Air in a small diaphragm pump is squeezed in a chamber and passes two rubber flaps. This part lies between diaphragm and flaps. Heights start at the bracket face below it, on the pump's axis.
- Diaphragm: rim 14.5 to 17.5 mm across, 1.5 mm thick, to be squeezed to 1.2 mm. At the top of the stroke its 6 mm washer reaches 1.8 and its 4.2 mm screw head 3.6.
- Flap sheet: 16 x 7.2 mm with round ends, centred 3 mm off the axis. Its rim is 1 mm thick, to be squeezed to 0.8 mm. The 3 mm flaps lie 4.05 mm either side of its middle as moulded, and 4.4 mm once the squeezed rim has spread. The inlet flap opens toward the chamber, the outlet flap away from it.
- A flat cover closes the far side. Four 2.2 mm screws pass through on a 15.5 mm square.
- Room: 20.9 mm along the shaft, 6.3 mm high.
- 20 kPa from a 0.145 mL stroke.
- 30,000 a year.

With only 0.145 mL moved per stroke, air left in the chamber costs suction. So the roof follows the moving parts closely. It clears the washer by about 0.5 mm, and a central well clears the screw head by the same.

The plate is moulded in ABS, 20 mm square and 5.9 mm thick. The core forms the chamber and the cavity forms the flap side, so no slide is needed.

Pocket depths set the squeeze of both seals: 1.2 mm for the diaphragm's rim and 0.8 mm for the flap sheet. Each pocket is 0.25 to 0.3 mm wider a side than its rubber, which needs room to spread.

The outlet's 1.8 mm hole sits centrally under its flap, which seals it. The inlet flap opens into a room 0.9 mm deep. A centred hole there would lie wholly under the opened flap, so the hole is moved 1.3 mm aside. Two blind holes core out the thick side.

The part in CadQuery (millimetres):

```python
"""Chamber plate. Its roof clears the diaphragm's washer and screw by 0.5 at the end of the stroke.
z = 0 is the axis of the pump's shaft; the bracket face, where the brief's heights start, is at z = 12.2"""

import cadquery as cq

SCREW_CLEAR = 2.4
CHAMBER_D = 14.5
DIAPHRAGM_D = 17.5
DIAPHRAGM_SEAT = 1.2
HEAD_W = 20
HEAD_SCREWS = 15.5
CHAMBER_Z = 12.2
FLAP_Z = 18.1
FLAP_X = 4.4
FLAP_Y = 3
FLAP_ROOM = 4.8
FLAP_PORT = 1.8
SHEET_W = 7.2
SHEET_SEAT = 0.8
CORNERS = [(x, y) for x in (-HEAD_SCREWS / 2, HEAD_SCREWS / 2) for y in (-HEAD_SCREWS / 2, HEAD_SCREWS / 2)]
FLAPS = [(-FLAP_X, FLAP_Y), (FLAP_X, FLAP_Y)]  # inlet, outlet


def turned(profile):
    """Revolves (diameter, height) points about the z axis."""
    points = [(d / 2, z) for d, z in profile]
    return cq.Workplane("XZ").polyline(points).close().revolve(360, (0, 0, 0), (0, 1, 0))


def head_plate(z, thickness, hole, draft=0):
    """One layer of the pump's head, with the holes of its four screws."""
    square = cq.Sketch().rect(HEAD_W, HEAD_W).vertices().fillet((HEAD_W - HEAD_SCREWS) / 2)
    layer = cq.Workplane("XY", origin=(0, 0, z)).placeSketch(square).extrude(thickness, taper=draft)
    screw = turned([(0, z - 4.5), (hole - 0.1, z - 4.5), (hole + 0.12, z + 6), (0, z + 6)])
    for x, y in CORNERS:
        layer = layer.cut(screw.translate((x, y, 0)))
    return layer


rim, roof = CHAMBER_Z + DIAPHRAGM_SEAT, CHAMBER_Z + 2.35
chamber = turned([(0, CHAMBER_Z), (DIAPHRAGM_D + 0.6, CHAMBER_Z), (DIAPHRAGM_D + 0.6, rim), (CHAMBER_D, rim),
                  (CHAMBER_D - 1.6, roof - 0.3), (5.9, roof), (3.8, roof + 1.8), (0, roof + 1.8)])

plate = (
    head_plate(CHAMBER_Z, FLAP_Z - CHAMBER_Z, SCREW_CLEAR, 0.7)
    .cut(chamber)
    .copyWorkplane(cq.Workplane("XY", origin=(0, 0, FLAP_Z)))
    .pushPoints([(0, FLAP_Y)])
    .slot2D(2 * FLAP_X + SHEET_W + 0.5, SHEET_W + 0.5)
    .cutBlind(-SHEET_SEAT)
    .pushPoints([FLAPS[0]])
    .hole(FLAP_ROOM, SHEET_SEAT + 0.9)  # room for the inlet flap
    .pushPoints([(-FLAP_X - 0.7, FLAP_Y - 1.1), FLAPS[1]])
    .hole(FLAP_PORT, FLAP_Z - rim)
    .pushPoints([(-6.3, -3.7), (6.3, -3.7)])
    .hole(3.6, 2.4)  # cored out
)

result = plate
```
